- Covers the gears under one rotor of a toy quadcopter and is also its landing foot.
- Datum in mm: rotor axis, ground z = 0.
- Housing: a teardrop edge at z = 13.5, radius 8.9 round the axis, narrowing to 6.2 wide at 14.8 inboard. Each flank has a notch 5.1 long and 0.85 high, centred 8.5 inboard.
- Barbs on the housing: 0.5 deep, flat tops at z = 14.7, on faces 9.1 outboard (barb 3.8 wide) and 14.8 inboard (barb 1.8 wide). Over the inboard barb the arm's floor, underside z = 15.1, has an opening for the loop, 4.2 wide and reaching 16.4 inboard.
- Wheel: 15.3 across, underside z = 13.2; its 3.4 hub and gussets (to radius 3.8) end at z = 12.0.
- Rotor shaft: 1.5 thick, ends at z = 8.0. Motor shaft: 9.27 inboard, ends at z = 12.2; its pinion is 4.4 across, underside z = 12.6.
- Loads: 24 N in a crash landing; 20 N down on the hub when a propeller is pushed on.
- Comes off for service. 200,000 a year.

Cover and foot are one PP moulding, because PP bends on a hard landing and its snap loops can be opened again.

The dish is 0.8 mm thick. It dips into a bowl under the wheel's hub and a cup under the motor's shaft, which clears the shaft's end by 1.8 mm. A loop at each end rides over its barb and rests 0.15 mm above it.

The hub would otherwise push the thin floor out when a propeller goes on. A ribbed anvil, 4 mm across, stands 0.3 mm below it. Its bearing ring under the hub is about 3.6 mm², so 20 N makes less than 6 MPa. The shaft's end stands free in a 2.2 mm hole.

The foot is an open V, 4 mm wide near the ground, with rounded edges. Its legs are about 2.4 mm thick; a solid block there would sink and cool slowly. The window needs two slides that meet in its middle.

The part in FreeCAD (millimetres):

```python
"""Pod cap."""

import math
import FreeCAD as App
import Part
from FreeCAD import Vector

WALL = 0.8
DRAFT = 1
PLAY = 0.1  # between mouldings that lie in each other
LATCH_PLAY = 0.15  # behind a barb that has caught
SEAM = 19
MODULE = 0.3
GEAR_TEETH, PINION_TEETH, PINION_SHIFT = 49, 12, 0.3
MESH_PLAY = 0.03  # on the centre distance, for the mouldings' scatter; with it the backlash is 0.085
MOTOR_U = -MODULE * ((GEAR_TEETH + PINION_TEETH) / 2 + PINION_SHIFT) - MESH_PLAY
GEAR_HUB_Z = 12
POD_R, POD_NECK_R, POD_TAIL_U, POD_TAIL_W = 9, 4.75, -14.8, 6.4
CAP_SEAM, CAP_KNEE, CAP_BOTTOM, CAP_BEVEL = 13.5, 11.9, 11.1, 0.8
CAP_STEP_U, CAP_STEP_L, CAP_STEP_H = -8.5, 5, 0.8
BOWL_R, BOWL_BOTTOM_R, BOWL_Z, BOWL_CONE = 6.3, 5.4, 8.5, 0.2
CUP_R, CUP_Z = 3.2, 9.6
EYE_D, EYE_Z, EYE_HOLE_D = 3.6, 7.8, 2.2
ANVIL_D, ANVIL_GAP, ANVIL_RIBS, ANVIL_RIB_W = 4, 0.3, 4, 0.8  # it backs the gear's hub when a propeller is pressed on
FOOT = [(6.5, 11.3), (2.9, 0), (-0.4, 0), (-10.6, 9.8), (-10.6, 11.3)]
FOOT_WINDOW = [(3.3, 9), (1.3, 2.8), (-0.1, 2.8), (-4.6, 7.5), (-4.6, 9)]
FOOT_W, FOOT_TIP_W, FOOT_EDGE_R = 4.6, 4, 0.5
OUTER_LOOP_W, INNER_LOOP_W, LOOP_LEG, LOOP_TOP = 6, 4, 1, 16
BARB_TOP = 14.7


def lean(height, degrees=DRAFT):
    return height * math.tan(math.radians(degrees))


def polygon(points):
    """A face with the given corners."""
    return Part.Face(Part.makePolygon([*points, points[0]]))


def slab(profile, half):
    """A profile (x, z) extruded by half to each side of the xz plane."""
    return polygon([Vector(x, -half, z) for x, z in profile]).extrude(Vector(0, 2 * half, 0))


def block(x, y, z, draft=0):
    """A block between two values on each axis. With draft it narrows from its first z toward its second."""
    (x0, x1), (y0, y1), (z0, z1) = sorted(x), sorted(y), z
    if not draft:
        return Part.makeBox(x1 - x0, y1 - y0, z1 - z0, Vector(x0, y0, z0))
    d = lean(z1 - z0, draft)
    # A wedge narrows along y, so it is turned upright
    wedge = Part.makeWedge(x0, z0, -y1, -y1 + d, x0 + d, x1, z1, -y0, -y0 - d, x1 - d)
    return wedge.rotated(Vector(0, 0, 0), Vector(1, 0, 0), 90)


def post(d, z, at=(0, 0), draft=DRAFT):
    """A round post or core pin, d across at its first z, that narrows toward its second."""
    profile = [(0, z[0]), (d / 2, z[0]), (d / 2 - lean(abs(z[1] - z[0]), draft), z[1]), (0, z[1])]
    return turned(profile).translated(Vector(at[0], at[1], 0))


def turned(profile):
    """A profile (r, z) turned about z."""
    return polygon([Vector(r, 0, z) for r, z in profile]).revolve(Vector(0, 0, 0), Vector(0, 0, 1), 360)


def across(width):
    return (-width / 2, width / 2)


def pod_outline(z, inset=0.0):
    """The teardrop round the main gear and the motor."""
    r, tail = POD_R - inset, POD_TAIL_W / 2 - inset
    cos = (POD_R - POD_NECK_R) / -MOTOR_U
    sin = math.sqrt(1 - cos**2)
    neck = (r - tail * sin) / cos
    end = POD_TAIL_U + min(inset, WALL + 0.2)
    left, right = Vector(-r * cos, r * sin, z), Vector(-r * cos, -r * sin, z)
    sides = Part.makePolygon([left, Vector(-neck, tail, z), Vector(end, tail, z), Vector(end, -tail, z), Vector(-neck, -tail, z), right])
    return Part.Wire([*sides.Edges, Part.Arc(right, Vector(r, 0, z), left).toShape()])


def cap_step():
    """The raised part of the cap's seam on both flanks."""
    return block((CAP_STEP_U - CAP_STEP_L / 2, CAP_STEP_U + CAP_STEP_L / 2), across(2 * POD_R), (CAP_SEAM - 1, CAP_SEAM + CAP_STEP_H))


LATCHES = [(POD_R + 0.1, 1, OUTER_LOOP_W), (POD_TAIL_U, -1, INNER_LOOP_W)]


def cap_body(wall=0.0):
    """The cap's dish with its bowl under the gear and its cup under the pinion; with a wall, the room inside."""
    side, top = wall + lean(SEAM - CAP_SEAM), CAP_SEAM + CAP_STEP_H
    dish = Part.makeLoft([
        pod_outline(CAP_BOTTOM + wall, side + CAP_BEVEL - 0.65 * wall),
        pod_outline(CAP_KNEE + 0.4 * wall, side + lean(CAP_SEAM - CAP_KNEE)),
        pod_outline(top, side),
    ], True, True)
    bowl = turned([(0, BOWL_Z - BOWL_CONE + wall), (BOWL_BOTTOM_R - 0.7 * wall, BOWL_Z + wall), (BOWL_R - 0.7 * wall, CAP_BOTTOM + wall), (0, CAP_BOTTOM + wall)])
    cup = post(2 * (CUP_R - wall), (CAP_BOTTOM + wall, CUP_Z + wall), (MOTOR_U, 0), 5 * DRAFT)
    return dish.fuse(bowl).fuse(cup).removeSplitter()


def loop_openings():
    return [block((face - way * 0.15, face + way * 2), across(width - 2 * LOOP_LEG), (CAP_BOTTOM, BARB_TOP + LATCH_PLAY)) for face, way, width in LATCHES]


def make_foot():
    top = FOOT[0][1]
    taper = polygon([
        Vector(-20, -FOOT_TIP_W / 2, 0),
        Vector(-20, FOOT_TIP_W / 2, 0),
        Vector(-20, FOOT_W / 2, top),
        Vector(-20, -FOOT_W / 2, top),
    ]).extrude(Vector(40, 0, 0))
    foot = slab(FOOT, FOOT_W).common(taper)
    foot = foot.makeFillet(FOOT_EDGE_R, [edge for edge in foot.Edges if edge.BoundBox.ZMin < PLAY])
    return foot.cut(slab(FOOT_WINDOW, FOOT_W))


def make_pod_cap():
    cap = cap_body().fuse(make_foot()).fuse(post(EYE_D, (BOWL_Z, EYE_Z), draft=5 * DRAFT)).removeSplitter()
    cap = cap.cut(cap_body(WALL))
    cap = cap.cut(block(across(40), across(40), (CAP_SEAM, SEAM)).cut(cap_step()))
    # Anvil under the gear's hub, ribbed to the bowl over the foot's legs
    floor, anvil = BOWL_Z + WALL / 2, GEAR_HUB_Z - ANVIL_GAP
    cap = cap.fuse(post(ANVIL_D, (floor, anvil)))
    rib = block((0, BOWL_R), across(ANVIL_RIB_W), (floor, CAP_BOTTOM), DRAFT).common(cap_body(WALL / 2))
    cap = cap.fuse([rib.rotated(Vector(0, 0, 0), Vector(0, 0, 1), k * 360 / ANVIL_RIBS) for k in range(ANVIL_RIBS)]).removeSplitter()
    cap = cap.cut(turned([(0, EYE_Z), (EYE_HOLE_D / 2 - lean(anvil - EYE_Z), EYE_Z), (EYE_HOLE_D / 2, anvil - 0.2), (EYE_HOLE_D / 2 + 0.2, anvil), (0, anvil)]))
    # A loop at each end, on two legs
    for face, way, width in LATCHES:
        back, front = face + way * PLAY / 2, face + way * (PLAY / 2 + WALL)
        loop = [(face - way * 0.9, CAP_KNEE - 0.2), (front, CAP_KNEE - 0.2), (front, LOOP_TOP), (back + way * 0.35, LOOP_TOP), (back, LOOP_TOP - 0.5), (back, CAP_SEAM), (face - way * 0.9, CAP_SEAM)]
        cap = cap.fuse(slab(loop, width / 2)).removeSplitter()
    return cap.cut(loop_openings()).removeSplitter()


result = make_pod_cap()
Part.show(result)
```
